When this camera drone lands on its belly, something must keep the ground off the flat window under its chin. Take x forward from the nose's rear edge and z up from the body's base line. The window is 36 × 34 mm, centred at x = 75, z = 15, in a flat that faces down, tipped 20° forward. Behind it the nylon nose's underside rises from about z = 8 to 19 at the rear edge, where a strong frame reaches 7 mm inside. The belly's own landing shoe has its underside at z = 5.7. On the launcher a crossbar lies below, its top at z = 5.2. A hard landing puts about 260 N here, on grass and grit. The camera looks out through the window, 60 aircraft a year.

I make it a small ski that shares the landing with the belly shoe. Its sole is therefore at z = 5.7, level with the shoe and 0.5 mm clear of the crossbar.

Two runners, each 5 mm wide, pass the window with 40 mm between them, so the 34 mm pane keeps its view. In front a low bar 3 mm high joins them and turns grass aside. Behind the pane they merge into a sole 50 mm wide and flat for about 34 mm, so 260 N presses with only 0.15 MPa. The heel runs to 2 mm from the nose's rear edge, over the frame inside, and the load goes up into that frame rather than into the thin nose alone.

The upper side follows the nose's curve for bonding. That makes it a shape for sintering, and PA12 is tough and wears slowly on grass.

The part in build123d (millimetres):

```python
"""Chin guard. A ski, level with the shoe: a runner on each side of the pane, and behind it a sole that carries a belly landing up into the nose frame.

Here x runs aft, and the nose's rear edge is at x = -1172, so a point x forward of that edge lies at -1172 - x; z is up from the body's base line.
"""

import math
from bisect import bisect
from functools import cache
from build123d import *

PORT, STARBOARD = -1, 1
HULL = [(-1276, 21, 24, 96, 14, 11, 12), (-1272, 26, 18, 103, 17, 12, 12), (-1262, 32, 12, 110, 19, 13, 11), (-1238, 42, 8, 120, 20, 14, 8),
        (-1205, 55, 12, 131, 22, 14, 3), (-1172, 62, 19, 142, 24, 15, 0), (-1120, 65, 30, 156, 25, 15, 0), (-1040, 65, 48, 175, 26, 15, 0),
        (-950, 65, 68, 190, 26, 15, 0), (-880, 65, 79, 196, 24, 15, 0), (-835, 65, 77, 198, 22, 15, 0), (-808, 65, 64, 198, 22, 18, 0),
        (-786, 65, 40, 197, 22, 22, 0), (-762, 65, 18, 196, 22, 24, 0), (-730, 65, 10, 193, 22, 24, 0), (-640, 65, 10, 183, 22, 24, 0),
        (-565, 62, 10, 169, 22, 23, 0), (-460, 56, 20, 149, 22, 21, 0), (-370, 50, 29, 134, 21, 19, 0), (-270, 43, 38, 121, 19, 17, 0),
        (-130, 33, 45, 109, 16, 14, 0), (0, 23, 50, 99, 13, 12, 0), (22, 18, 54, 94, 11, 11, 0)]
HULL_CROWN = 3  # draft of back and keel, degrees
NOSE_TIP = HULL[0][0]
NOSE_SEAM = -1172
RIM = 0.08
CAMERA_Z = 52
CHIN = (-1247, 15)
CHIN_SLOPE = 20
CHIN_PANE = (36, 34)
CHIN_CORNER = 8
CHIN_GUARD = (5, 3)
SKI_HALF, SKI_RUNNER, SKI_SOLE, SKI_HEEL = 25, 5, (-1256, -1190), -1174  # under the chin
SHOE_TOP = 9.7
SHOE_THICK = 4
CUT = Mode.SUBTRACT
X, Y, Z = Vector(1, 0, 0), Vector(0, 1, 0), Vector(0, 0, 1)


def sin(degrees):
    return math.sin(math.radians(degrees))


def cos(degrees):
    return math.cos(math.radians(degrees))


def tan(degrees):
    return math.tan(math.radians(degrees))


def block(xs, ys, zs, mode=Mode.ADD, at=Location()):
    """A box between two x, two y and two z."""
    low, high = zip(sorted(xs), sorted(ys), sorted(zs))
    add(at * Solid.make_box(*(b - a for a, b in zip(low, high)), Plane(low)), mode=mode)


def prism(points, plane, length, mode=Mode.ADD, corner=0):
    """A polygon on a plane, extruded along the plane's normal."""
    outline = Wire.make_polygon([plane.from_local_coords(p) for p in points])
    face = Face(outline)
    add(Solid.extrude(face.fillet_2d(corner, face.vertices()) if corner else face, plane.z_dir * length), mode=mode)


def slab(length, width, corner, zs, mode=Mode.ADD, at=Location()):
    """A rounded rectangle about the origin, between two z."""
    face = Face.make_rect(length, width, Plane.XY.offset(zs[0]))
    add(at * Solid.extrude(face.fillet_2d(corner, face.vertices()), Z * (zs[1] - zs[0])), mode=mode)


def hull_slope(rows, k, c):
    """The slope of column c at row k, such that the curve through the rows never overshoots them."""
    p, q = ((b[c] - a[c]) / (b[0] - a[0]) for a, b in (rows[i:i + 2] for i in (max(k - 1, 0), min(k, len(rows) - 2))))
    return 2 * p * q / (p + q) if p * q > 0 else 0


@cache
def hull_rows(inset):
    """The body's rows, moved in by inset."""
    def moved(k, c, way):
        return HULL[k][c] + way * inset * math.hypot(1, hull_slope(HULL, k, c))
    return [(r[0], moved(k, 1, -1), moved(k, 2, 1), moved(k, 3, -1), max(r[4] - inset, 2), max(r[5] - inset, 2), r[6]) for k, r in enumerate(HULL)]


def hull_row(x, inset=0.0):
    """The row at x."""
    rows = hull_rows(inset)
    k = min(max(bisect([r[0] for r in rows], x) - 1, 0), len(rows) - 2)
    a, b = rows[k:k + 2]
    h = b[0] - a[0]
    t = (x - a[0]) / h
    return [(1 + 2 * t) * (1 - t) ** 2 * a[c] + t * (1 - t) ** 2 * h * hull_slope(rows, k, c) + t * t * (3 - 2 * t) * b[c] + t * t * (t - 1) * h * hull_slope(rows, k + 1, c) for c in range(7)]


def hull_section(row, side=STARBOARD, rim=0.0):
    """Half a section from the back round to the keel: the poles of three straights and two corner arcs."""
    x, half, keel, back, upper, lower, lean = row

    def quarter(z, r, up):
        edge, reach = z - up * half * tan(HULL_CROWN), r * tan(45 - HULL_CROWN / 2)
        poles = [(rim, z - up * rim * tan(HULL_CROWN)), (half - reach * cos(HULL_CROWN), edge + up * reach * sin(HULL_CROWN)), (half, edge), (half, edge - up * reach)]
        return [Vector(x - (z - CAMERA_Z) * tan(lean), side * y, z) for y, z in poles]

    p = quarter(back, upper, 1) + quarter(keel, lower, -1)[::-1]
    return [p[0:2], p[1:4], p[3:5], p[4:7], p[6:8]]


def hull_loft(x0, x1, section):
    """A smooth solid from x0 to x1 through section(row), where row(inset) gives the body's row; one cubic span from row to row."""
    def weights(poles):
        return [1, cos(45 - HULL_CROWN / 2), 1] if len(poles) == 3 else [1, 1]

    def guide(a, b, k):
        def row(inset):
            at = [hull_row(a + (b - a) * i / 3, inset) for i in range(4)]
            share = [(6, 0, 0, 0), (-5, 18, -9, 2), (2, -9, 18, -5), (0, 0, 0, 6)][k]
            return [sum(w * v for w, v in zip(share, column)) / 6 for column in zip(*at)]
        return section(row)

    cuts = [x0, *(r[0] for r in HULL if x0 < r[0] < x1), x1]
    spans = [[guide(a, b, k) for k in range(4)] for a, b in zip(cuts, cuts[1:])]
    faces = [Face.make_bezier_surface(list(strip), [weights(strip[0])] * 4) for span in spans for strip in zip(*span)]
    for end in (spans[0][0], spans[-1][-1]):
        faces.append(Face(Wire([Edge.make_bezier(*poles, weights=weights(poles)) for poles in end])))
    return Solid(Shell(faces))


@cache
def hull(x0, x1, inset=0.0):
    """The body as a solid from x0 to x1, inset under its outer face."""
    return hull_loft(x0, x1, lambda row: hull_section(row(inset)) + hull_section(row(inset), PORT))


def side_view(y):
    """The plane at y whose coordinates are x and z; it faces port."""
    return Plane((0, y, 0), x_dir=X, z_dir=-Y)


FLIP = Rot(180, 0, 0)
SHOE_BOTTOM = SHOE_TOP - SHOE_THICK
CHIN_FACE = Pos(CHIN[0], 0, CHIN[1]) * Rot(0, CHIN_SLOPE, 0) * FLIP

(width, thick), (toe, sole), inner = CHIN_GUARD, SKI_SOLE, SKI_HALF - SKI_RUNNER
tip, brow, root = (tuple((CHIN_FACE * Pos(x, 0, z)).position)[::2] for x, z in ((-CHIN_PANE[0] / 2 - width, thick), (-CHIN_PANE[0] / 2 - width, 0), (CHIN_PANE[0] / 2, 0)))
heel = hull_row(SKI_HEEL)[2]
with BuildPart() as nose:
    add(hull(NOSE_TIP, NOSE_SEAM, -RIM))
    block((-40, 40), (-60, 60), (0, 20), CUT, CHIN_FACE)
with BuildPart() as guard:
    prism([brow, tip, (toe, SHOE_BOTTOM), (sole, SHOE_BOTTOM), (SKI_HEEL, heel - 2), (SKI_HEEL, heel + 4), (root[0], root[1] + 4), root], side_view(SKI_HALF), 2 * SKI_HALF)
    add(nose.part, mode=CUT)
    slab(*CHIN_PANE, CHIN_CORNER, (0, 20), CUT, CHIN_FACE)
    prism([(-40, thick), (-CHIN_PANE[0] / 2, thick), (CHIN_PANE[0] / 2, 1), (40, 1), (40, 20), (-40, 20)], Plane(CHIN_FACE * side_view(inner).location), 2 * inner, CUT)

result = guard.part
```
